- Job: joins the cross tube of a grapple shell to a bearing boss on the pivot pin, outside the frame.
- Datum: pivot axis, shell open; outward, then up.
- Cross tube: 127 in diameter at (116, 72), welded.
- Boss: of S355, 102 in diameter with a 70 bore and 42 long, at (0, 0), welded in. Its collar of 120 lies against this part's inner face, 338 from the grapple's middle.
- The pin's head begins 370 from the middle.
- Load: 160 kN in a full grip, pulling the pivot and the tube apart.
- Shells swing 70°, in mud and grit.
- Quantity: 600 a year.

This is a flat plate between two rounds, so laser cutting gives the whole form. It is 20 thick, which leaves 12 of the boss standing out for its outer weld before the pin's head.

Round the boss I keep a radius of 63, a rim of 11.7 outside the 102.6 hole. Rim and boss pull together: 160,000 / (2 × (11.7 × 20 + 16 × 42)) = 88 MPa. The plate is of wear steel 450 HB, as the rim alone would see some 340 MPa if the boss's weld gave way to one side.

At the other end the plate straddles the tube over 172°, about 190 of weld on each face, so the pull is spread instead of ending at one spot. The tips are left 8 blunt, because a feathered end would burn away in welding. The hole has 0.3 all round for the boss, which is bored after welding.

The model, in FreeCAD:

```python
"""Ear."""

from math import acos, atan2, cos, degrees, hypot, radians, sin

import FreeCAD as App
import Part
from FreeCAD import Vector


def polar(r, angle, centre=(0, 0)):
    return Vector(centre[0] + r * cos(radians(angle)), centre[1] + r * sin(radians(angle)), 0)


WELD_GAP = 0.3  # all round, between the boss and the plate that it is welded into; the tube has none
TUBE_AT, TUBE_D = (116, 72), 127
TOE = 8  # blunt end of a plate on the tube
EAR_T = 20
EAR_R = 63
EAR_TOES = (125, 297)
EAR_BOSS_D = 102

t = EAR_T
first, last = [polar(TUBE_D / 2 + TOE, angle, TUBE_AT) for angle in EAR_TOES]

# The sides run from the toes tangentially onto the round end
start = degrees(atan2(first.y, first.x) + acos(EAR_R / hypot(first.x, first.y)))
end = degrees(atan2(last.y, last.x) - acos(EAR_R / hypot(last.x, last.y))) + 360
p1, middle, p2 = [polar(EAR_R, angle) for angle in (start, (start + end) / 2, end)]

outline = Part.Wire([
    Part.LineSegment(first, p1).toShape(),
    Part.Arc(p1, middle, p2).toShape(),
    Part.LineSegment(p2, last).toShape(),
    Part.LineSegment(last, first).toShape(),
])
plate = Part.Face(outline).extrude(Vector(0, 0, t))

tube = Part.makeCylinder(TUBE_D / 2, t, Vector(*TUBE_AT, 0))
bore = Part.makeCylinder(EAR_BOSS_D / 2 + WELD_GAP, t)

result = plate.cut(tube).cut(bore)
Part.show(result)
```
